A gantry's beam hangs on an upright bracket, 12 mm thick, with an arm 135 mm high reaching out to 260 mm. Behind it stands an open-topped box. One part has to close the box and stop the arm bending backwards. Datum: bracket's rear face, the box's centre line and its top.
- Box: walls 12 mm thick, centred 37 mm either side, and a rear wall from 40 to 52 mm back. M6 threads in the top lie at ±37 mm, 20 mm back, and at ±18 mm, 46 mm back.
- Bracket: M6 clearance holes 8 mm up, at -20, 20, 66, 130, 185 and 240 mm.
- A 22 mm cable hole goes through the bracket at 98 mm, 8 mm up.
- A screw below, at 63.5 mm and 42.5 mm back, must stay reachable with a 5 mm key.
- Cables climb 4 mm outside the box's left wall.
- A sensor connector is tied down on top; the M3 screw of its cable tie sits at 54.5 mm, 15 mm back.
- Load: 65 N m about the vertical. 150 a year.

Bent backwards, the bracket's arm is only a plate 12 mm thick: 135 × 12³ / 12 = 19,400 mm⁴. A flat rib lying behind it works edge-on. At 16 mm thick and 68 mm deep it has 419,000 mm⁴, about 22 times as much. The cable hole forces a notch 22 mm wide and 21 mm deep into the front edge, and the 47 mm left there still give seven times the arm's value.

The bending falls off along the arm, so beyond the notch the rib tapers to 22 mm at its end, 250 mm out. On the left it stands 2 mm out from the box, 45 mm from the centre line. Flush with the box, it would have only 0.5 mm of metal beside the left sunk hole, 11 mm wide and 8 mm deep, and milling can tear so thin a wall. This way the wall is 2.5 mm, and the cables still clear it by 2 mm.

It is milled from 6061-T6 plate. The 16 mm thickness also gives room for six M6 threads in the front edge. Four sunk screws hold it down on the box, and a 12 mm hole lets the key through to the screw below. A small M3 thread takes a cable tie.

The model, in CadQuery:

```python
"""Beam rib."""

import cadquery as cq

PITCH = {3: 0.5, 6: 1}
CLEARANCE = {6: 6.6}  # ISO 273, medium
COUNTERBORE = {6: 11}


def tapped(size, depth):
    """A blind tapped hole with its drill point, down from the origin."""
    d, full = size - PITCH[size], depth + 3 * PITCH[size]
    return (
        cq.Workplane("XZ")
        .polyline([(0, 0), (size / 2, 0), (size / 2, -depth), (d / 2, -depth), (d / 2, -full), (0, -full - 0.3 * d)])
        .close()
        .revolve(360, (0, 0), (0, 1))
    )


def both(size, about=0):
    return about - size, about + size


TIE_SCREW = 7.5  # cable tie on its mount
SLIDER_HOLES = (62.5, 63.5)
BRACKET_T = 12
SADDLE_Y, BEAM_X, BEAM_Y = 412, 14, 420
Y_LEAD_HOLE = 84
LEAD_HOLE = 16
BRACKET_ARM = 260  # behind the beam
GUSSET_X = 37
GUSSET_W = 40
BOX_HALF, BOX_Y, BACK_SCREWS = GUSSET_X + BRACKET_T / 2, BEAM_Y + BRACKET_T, both(18)
RIB_T = 16
RIB_DEEP = 68
RIB_START = -BOX_HALF - 2  # leaves a wall of 2.5 beside the sunk hole
RIB_END = BRACKET_ARM - 10
RIB_SCREWS = (-20, 20, 66, 130, 185, 240)
KEY_HOLE = 12
BOX_SCREWS = [*[(x, GUSSET_W / 2) for x in both(GUSSET_X)], *[(x, GUSSET_W + BRACKET_T / 2) for x in BACK_SCREWS]]
LEAD_PASS = LEAD_HOLE + 6
NOTCH = both(LEAD_PASS / 2, BEAM_X + Y_LEAD_HOLE)
# a corner's third number is its radius
OUTLINE = [(RIB_START, 0, 0), (NOTCH[0], 0, 0), (NOTCH[0], 21, 7), (NOTCH[1], 21, 7), (NOTCH[1], 0, 0), (RIB_END, 0, 0),
           (RIB_END, 22, 5), (NOTCH[1], RIB_DEEP, 10), (RIB_START, RIB_DEEP, 5)]
CONNECTOR = (62, 15)

rib = cq.Workplane("XY").polyline([(x, y) for x, y, _ in OUTLINE]).close().extrude(RIB_T)
for x, y, radius in OUTLINE:
    if radius:
        rib = rib.edges(cq.selectors.NearestToPointSelector((x, y, RIB_T / 2))).fillet(radius)

# box
rib = (
    rib.faces(">Z").workplane(origin=(0, 0, 0))
    .pushPoints(BOX_SCREWS)
    .cboreHole(CLEARANCE[6], COUNTERBORE[6], 8)
)

# key for the saddle's screw
rib = (
    rib.faces(">Z").workplane(origin=(0, 0, 0))
    .pushPoints([(SLIDER_HOLES[1], SADDLE_Y + SLIDER_HOLES[0] - BOX_Y)])
    .hole(KEY_HOLE)
)

# cable tie
rib = rib.cut(tapped(3, 6).translate((CONNECTOR[0] - TIE_SCREW, CONNECTOR[1], RIB_T)))

# bracket
bracket_hole = tapped(6, 12.5).rotate((0, 0, 0), (1, 0, 0), 90)
for x in RIB_SCREWS:
    rib = rib.cut(bracket_hole.translate((x, 0, RIB_T / 2)))

result = rib
```
